Design the lower half of a small gearbox with silicone grease, split at its motor's axis. Measure in mm from the output shaft's axis and the floor that it stands on, x toward the motor. The split is 9 up. The motor, 20 wide, 15 high and 25 long with a 6 mm nose, has its front face at x 57, and at its rear a bearing boss, 10 across and 2 long, and two solder tags. Gears turn on upright 2 mm pins, 16 long, at x 15, 27.5 and 40; the pins start 0.9 up and the gears' undersides run at 2.5, 5.5 and 8.5. The output gear, 24.7 across, runs 2.5 up on a 7 mm journal, whose foot, 0.5 up, must be reached by a key from below. A cat's tug puts about 17 N sideways on that journal. The floor has 2.8 mm pegs at (14, −9) and (46, 9) and screw posts 7.4 up at (8, −17.4) and (49, 17.4). The upper half brings screws at (8, 17.4) and (49, −17.4) and 2 mm dowels at (52.5, ±9), and its bosses hold the pins' heads.

Everything in this half can be dropped in from above, so it is a simple open tray, moulded in ABS with 1.5 mm walls and one degree of draft. The grease must be silicone, as many others can crack ABS. The split at the motor's axis lets the can lie in a half-seat, with a half-round for its nose and an end window for the tags and the bearing boss.

Three bosses rise to 2.5, 5.5 and 8.5 mm. Each takes a pin's foot and its top carries the gear, so no spacers are needed. The pins fit loosely, and the lowest boss's hole is only 1.6 mm deep, so they stand upright only once the upper half holds their heads. The journal turns in a plain 7.2 mm bore through the floor, which also lets the key in. Chamfers off, 1.2 mm of its length bears, so at 17 N the pressure is 17 / (7 × 1.2) = 2 MPa.

Two lugs at the split rest on the floor's posts, and two posts, which end 1 mm above the floor, take the upper half's screws. They lie on opposite corners, so each pair clamps diagonally. Holes for the pegs and dowels fix the position, and the screws only hold.

The model, in build123d:

```python
"""Lower case. Its z counts from 7 mm below the brief's floor, which lies at FLOOR_Z."""

import math
from build123d import *

DRAFT = 1.0
RIB_DRAFT = 0.5
BOSS_ROOT = 0.6  # radius where a boss meets its wall
SMALL = dict(d=2.2, length=8, head=4.2, high=1.8, pilot=1.75, clear=2.5, boss=4.8)
WALL = 2
PAN_Z = 5
FLOOR_Z = PAN_Z + WALL
MODULE = 0.5
PINION_TEETH = 12
WHEEL_TEETH = 38
OUTPUT_TEETH = 48
PINION_T = 3.2
END_PLAY = 0.2
PIN_Z = 7.9
PIN_BOSS_D = 4.4
PIN_SEAT = 2.08
PIN_SLIP = 2.12
STAGE = MODULE * (PINION_TEETH + WHEEL_TEETH) / 2
THIRD_X = MODULE * (PINION_TEETH + OUTPUT_TEETH) / 2
SECOND_X = THIRD_X + STAGE
CROWN_X = SECOND_X + STAGE
THIRD_Z = 9.5
SECOND_Z = THIRD_Z + PINION_T - END_PLAY
CROWN_Z = SECOND_Z + PINION_T - END_PLAY
MOTOR_X, MOTOR_Z, MOTOR_L, MOTOR_W, MOTOR_H = 57, 16, 25, 20, 15  # size 130 can
NOSE_D = 6
MOTOR_TAG_Y = 7
CASE_T, CASE_W, CASE_NECK_W, CASE_WINDOW = 1.5, 29.6, 24, 5.4
CASE_H = MOTOR_H / 2 + CASE_T
CASE_END = MOTOR_X + MOTOR_L + 0.1 + CASE_T
EAR_Y, EAR_T = 17.4, 1.6
CLOSING_EARS = [(8, EAR_Y), (49, -EAR_Y)]
MOUNTING_EARS = [(8, -EAR_Y), (49, EAR_Y)]
CASE_DOWELS = [(52.5, 9), (52.5, -9)]
CASE_PEGS = [(14, -9), (46, 9)]
JOURNAL_D = 7
RUNNING = 0.2
ON_FLOOR = (Align.CENTER, Align.CENTER, Align.MIN)


def taper(depth):
    """What a drafted post or hole loses in width over that depth."""
    return 2 * depth * math.tan(math.radians(RIB_DRAFT))


PINS = [(THIRD_X, 0), (SECOND_X, 0), (CROWN_X, 0)]


def post(d, z0, z1, at=((0, 0),), draft=RIB_DRAFT, mode=Mode.ADD):
    """Round posts of diameter d at z0 that narrow toward z1."""
    height = abs(z1 - z0)
    radii = (d / 2, d / 2 - height * math.tan(math.radians(draft)))
    with Locations(*[(x, y, min(z0, z1)) for x, y in at]):
        if draft:
            Cone(*(radii if z1 > z0 else radii[::-1]), height, align=ON_FLOOR, mode=mode)
        else:
            Cylinder(d / 2, height, align=ON_FLOOR, mode=mode)


def boss(d, z0, z1, at=((0, 0),), draft=RIB_DRAFT, root=BOSS_ROOT):
    """Posts that stand on a wall at z0, with a rounded root."""
    up = math.copysign(root, z1 - z0)
    side = [(d / 2 - abs(z - z0) * math.tan(math.radians(draft)), z) for z in (z0 + up, z1)]
    with BuildPart(mode=Mode.PRIVATE) as one:
        with BuildSketch(Plane.XZ):
            with BuildLine():
                Polyline(*side, (0, z1), (0, z0), (d / 2 + root, z0))
                TangentArc((d / 2 + root, z0), side[0], tangent=(-1, 0))
            make_face()
        revolve(axis=Axis.Z)
    with Locations(*at):
        add(one.part)


def bore(d, z0, z1, at=((0, 0),), draft=0, lead=0):
    """Round holes that open at z0, with a lead-in there."""
    post(d, z0, z1, at, draft, Mode.SUBTRACT)
    if lead:
        post(d + 2 * lead, z0, z0 + math.copysign(lead, z1 - z0), at, 45, Mode.SUBTRACT)


def pad(sketch, z0, z1, draft=RIB_DRAFT, mode=Mode.ADD):
    """The sketch, at z0, drawn toward z1 with draft."""
    way = 1 if z1 > z0 else -1
    for face in sketch.faces():
        face = face if face.normal_at().Z * way > 0 else -face
        extrude(Pos(0, 0, z0) * face, amount=abs(z1 - z0), taper=draft, mode=mode)


def rectangle(x0, x1, y0, y1, radius=0):
    with BuildSketch() as outline:
        with Locations(((x0 + x1) / 2, (y0 + y1) / 2)):
            Rectangle(abs(x1 - x0), abs(y1 - y0))
        if radius:
            fillet(outline.vertices(), radius)
    return outline.sketch


def bar(start, end, width):
    """A rib's plan between two points."""
    way = Vector(end) - Vector(start)
    with BuildSketch() as outline:
        with Locations(Vector(start) + way / 2):
            Rectangle(way.length, width, rotation=math.degrees(math.atan2(way.Y, way.X)))
    return outline.sketch


def case_outline(inset=0):
    half, neck = CASE_W / 2 - inset, CASE_NECK_W / 2 - inset
    with BuildSketch() as outline:
        with BuildLine():
            Polyline((0, -half), (MOTOR_X - inset, -half), (MOTOR_X - inset, -neck), (CASE_END - inset, -neck),
                     (CASE_END - inset, neck), (MOTOR_X - inset, neck), (MOTOR_X - inset, half), (0, half))
            ThreePointArc((0, half), (-half, 0), (0, -half))
        make_face()
    return outline.sketch


def case_half(way):
    """The gearbox's shell below (-1) or above (1) the motor's axis, with the seat of a size 130 motor."""
    inner, outer = MOTOR_Z + way * MOTOR_H / 2, MOTOR_Z + way * CASE_H
    half = CASE_W / 2 - CASE_T
    with BuildPart() as case:
        pad(case_outline(), MOTOR_Z, outer, DRAFT)
        with BuildSketch(mode=Mode.PRIVATE) as chamber:
            add(case_outline(CASE_T))
            add(rectangle(MOTOR_X - CASE_T, CASE_END, -half, half), mode=Mode.SUBTRACT)
        pad(chamber.sketch, MOTOR_Z, inner, DRAFT, Mode.SUBTRACT)
        pad(rectangle(MOTOR_X - 0.1, CASE_END - CASE_T + 0.1, -MOTOR_W / 2 - 0.25, MOTOR_W / 2 + 0.25), MOTOR_Z, inner + way * 0.1, RIB_DRAFT, Mode.SUBTRACT)
        pad(rectangle(CASE_END - 3, CASE_END + 1, -MOTOR_TAG_Y - 1.6, MOTOR_TAG_Y + 1.6), MOTOR_Z, MOTOR_Z + way * CASE_WINDOW, 3, Mode.SUBTRACT)
        with Locations((MOTOR_X, 0, MOTOR_Z)):
            Cylinder(NOSE_D / 2 + 0.02, 4, rotation=(0, 90, 0), mode=Mode.SUBTRACT)
        post(4.4, MOTOR_Z, inner, CASE_DOWELS, -RIB_DRAFT)
    return case.part


def ear(x, y, z0, z1):
    """A lug on the gearbox's wall."""
    post(SMALL["boss"], z0, z1, [(x, y)], 0)
    pad(bar((x, y), (x, math.copysign(CASE_W / 2 - 0.7, y)), SMALL["boss"]), z0, z1, 0)


floor = FLOOR_Z + CASE_T
with BuildPart() as case:
    add(case_half(-1))
    for at, top in zip(PINS, (THIRD_Z, SECOND_Z, CROWN_Z)):
        boss(PIN_BOSS_D + taper(top - floor), floor, top, [at])
        bore(PIN_SEAT + taper(top - PIN_Z), top, PIN_Z, [at], RIB_DRAFT, lead=0.3)
    post(JOURNAL_D + 3, floor, THIRD_Z - END_PLAY, draft=0)
    bore(JOURNAL_D + RUNNING, THIRD_Z - END_PLAY, FLOOR_Z, lead=0.3)
    bore(3, FLOOR_Z, floor, CASE_PEGS)
    bore(PIN_SLIP + 0.04, MOTOR_Z, floor + 1, CASE_DOWELS, RIB_DRAFT, lead=0.3)
    for x, y in MOUNTING_EARS:
        ear(x, y, MOTOR_Z, MOTOR_Z - EAR_T)
    bore(SMALL["clear"], MOTOR_Z, MOTOR_Z - EAR_T, MOUNTING_EARS)
    for x, y in CLOSING_EARS:
        post(SMALL["boss"], MOTOR_Z, FLOOR_Z + 1, [(x, y)])
        pad(bar((x, y), (x, math.copysign(CASE_W / 2 - 0.7, y)), 3), MOTOR_Z, FLOOR_Z + 1)
    bore(SMALL["pilot"] + 0.05, MOTOR_Z, FLOOR_Z + 2, CLOSING_EARS, RIB_DRAFT, lead=0.3)

result = case.part
```
